This part turns a position sensor when a pedal is pressed. It hangs under the treadle and swings with it through 19 degrees.

From the axle, with x along the tread to the toe and y square to it: the mounting face is at y 31.5, with M4 threads at x 32 and 52 on the mid-plane. The sensor's pinion is acetal, with 14 teeth, module 0.8, 20 degree pressure angle and a profile shift of +0.3. Its centre is 77.6 mm from the axle, 46 degrees below the tread's direction at rest and 27 degrees below when pressed. The pinion's face lies 4.5 to 12.5 mm left of the mid-plane.

One pinion tooth is cut back by 3.5 mm at the left end. It faces this part at rest, and assembly must be possible in that position only.

The part dips through a slot in the base, 4.5 to 13.5 mm left of the mid-plane. The slot lies at the axle's height and runs level from 50 to 74 mm toeward of the axle. The tread rises toward the toe, by 25.5 degrees at rest and 6.5 degrees when pressed. Loads are light; dust is present. 3,000 a year.

The centre distance settles the pitch: 77.6 / 0.4 - 14 = 180 teeth on a full circle, a 72 mm radius. Only an arc is needed. Sixteen teeth reach 5 degrees past the mesh at rest and 6 degrees past it when pressed. A profile shift of -0.3 matches the pinion.

I mould it in PA6-GF30, which is stiff and unlike the pinion's acetal, so the pair should run without lubricant. The teeth are 6 mm wide and lie along the mould's pull. They leave 1.5 mm on each side in the base's slot. Behind them the arm thins to a 3 mm web.

A foot 18 mm wide and 3.5 mm thick takes the two M4 screws, and a gusset joins it to the arm. A slide forms the foot's seat and holes.

At the rest position a 1.5 mm web closes one tooth gap at the left face. Only the shortened pinion tooth can enter there.

The model, in FreeCAD:

```python
"""Rack. Its origin is on the axle; x runs along the tread, y square to it.

z runs to the right from the rack's left face, which lies 12 mm left of the mid-plane.
"""

import FreeCAD as App
import Part
from FreeCAD import Vector
from math import acos, asin, atan2, cos, degrees, hypot, pi, radians, sin, sqrt, tan

T = 1.5
CLEAR = {2: 2.2, 3: 3.4, 4: 4.5, 6: 6.5}  # through holes, by thread
WEB_Z = 33
MODULE = 0.8
PRESSURE_ANGLE = 20
SHIFT = 0.3
BACKLASH = 0.16
RACK_TEETH = 180
RACK_R = MODULE * RACK_TEETH / 2
MESH_ANGLE, RACK_START, RACK_COUNT = -46, -51, 16
RACK_X, RACK_W, RACK_WEB, RACK_BAND, RACK_FOOT, RACK_FOOT_W = -12, 6, 3, 13, 3.5, 18
RACK_SCREWS = [(0, 32), (0, 52)]
KEY_W = 1.5


def polar(r, angle):
    return Vector(r * cos(radians(angle)), r * sin(radians(angle)), 0)


def prism(points, direction):
    return Part.Face(Part.makePolygon(points + points[:1])).extrude(direction)


def spline(points):
    curve = Part.BSplineCurve()
    curve.interpolate(points)
    return curve


def root_radius(teeth, shift):
    return MODULE * (teeth / 2 + shift - 1.25)


def tooth(teeth, shift, fillet):
    """Half an involute tooth as (radius, angle): root fillet's start and middle, then the flank."""
    angle, root = radians(PRESSURE_ANGLE), root_radius(teeth, shift)
    base, tip = MODULE * teeth / 2 * cos(angle), root + 2.25 * MODULE
    half = (pi / 2 + 2 * shift * tan(angle) - BACKLASH / MODULE / 2) / teeth + tan(angle) - angle

    # the fillet's centre lies on the involute offset by its radius
    centre_r = root + fillet
    roll = acos(base / centre_r)
    centre_turn = degrees(half + fillet / base - tan(roll) + roll)
    start, flank = hypot(base, sqrt(centre_r**2 - base**2) - fillet), []
    for step in range(6):
        r = start + (tip - start) * step / 5
        turn = half - tan(acos(base / r)) + acos(base / r)
        flank.append((r, degrees(turn)))

    centre = polar(centre_r, centre_turn)
    foot = polar(root, centre_turn)
    end = polar(*flank[0])
    middle = centre + ((foot - centre) + (end - centre)).normalize() * fillet
    return (root, centre_turn), (middle.Length, degrees(atan2(middle.y, middle.x))), flank


root, top = root_radius(RACK_TEETH, -SHIFT), WEB_Z - T
first, last = RACK_SCREWS[0][1] - 7, RACK_SCREWS[-1][1] + 14
sector = prism(
    [Vector(0, 0, 0), polar(2 * RACK_R, RACK_START - 1.5), Vector(2 * RACK_R, top, 0), Vector(0, top, 0)],
    Vector(0, 0, RACK_W),
)

# curved arm and its gusset
gusset = prism(
    [
        Vector(first, top, 0),
        Vector(first, top - RACK_FOOT, 0),
        Vector(root - RACK_BAND + 2, -5, 0),
        Vector(root - RACK_BAND + 2, top, 0),
    ],
    Vector(0, 0, RACK_WEB),
)
arm = (
    Part.makeCylinder(root - RACK_WEB / 2, RACK_WEB)  # ends inside the rim
    .cut(Part.makeCylinder(root - RACK_BAND, RACK_WEB))
    .fuse(gusset)
    .common(sector)
)

# toothed rim
foot_point, fillet_middle, flank = tooth(RACK_TEETH, -SHIFT, 0.25)
inner = root - RACK_WEB
begin = RACK_START - 1.5
curves = [Part.LineSegment(polar(inner, begin), polar(root, begin))]
angle = begin
for i in range(RACK_COUNT):
    middle = RACK_START + i * 360 / RACK_TEETH
    low, high = middle - foot_point[1], middle + foot_point[1]
    rising = [polar(r, middle - turn) for r, turn in flank]
    falling = [polar(r, middle + turn) for r, turn in reversed(flank)]
    curves += [
        Part.Arc(polar(root, angle), polar(root, (angle + low) / 2), polar(root, low)),
        Part.Arc(polar(root, low), polar(fillet_middle[0], middle - fillet_middle[1]), rising[0]),
        spline(rising),
        Part.LineSegment(rising[-1], falling[0]),
        spline(falling),
        Part.Arc(falling[-1], polar(fillet_middle[0], middle + fillet_middle[1]), polar(root, high)),
    ]
    angle = high
outer_end, inner_end = degrees(asin(top / root)), degrees(asin(top / inner))
curves += [
    Part.Arc(polar(root, angle), polar(root, (angle + outer_end) / 2), polar(root, outer_end)),
    Part.LineSegment(polar(root, outer_end), polar(inner, inner_end)),
    Part.Arc(polar(inner, inner_end), polar(inner, (inner_end + begin) / 2), polar(inner, begin)),
]
rim = Part.Face(Part.Wire([curve.toShape() for curve in curves])).extrude(Vector(0, 0, RACK_W))

# timing key
key = Part.makeBox(
    2.2 * MODULE, pi * MODULE, KEY_W, Vector(root + MODULE - 1.1 * MODULE, -pi * MODULE / 2, 0)
)
key.rotate(Vector(0, 0, 0), Vector(0, 0, 1), MESH_ANGLE)

# foot
under = top - RACK_FOOT
foot = prism(
    [
        Vector(first, top, 0),
        Vector(first, top, RACK_FOOT_W),
        Vector(first, under + 0.06, RACK_FOOT_W),
        Vector(first, under - 0.12, 0),
    ],
    Vector(last - first, 0, 0),
)
depth = RACK_FOOT + 0.2
ends = [
    prism(
        [Vector(x, top, RACK_WEB), Vector(x, top, RACK_FOOT_W), Vector(x + slant, top, RACK_FOOT_W)],
        Vector(0, -depth, 0),
    )
    for x, slant in [(first, 2), (last, -2)]
]
screws = [
    Part.makeCylinder(CLEAR[4] / 2, depth, Vector(y, top, x - RACK_X), Vector(0, -1, 0))
    for x, y in RACK_SCREWS
]

result = arm.fuse(rim).fuse(key).fuse(foot)
for tool in ends + screws:
    result = result.cut(tool)
result = result.removeSplitter()
Part.show(result)
```
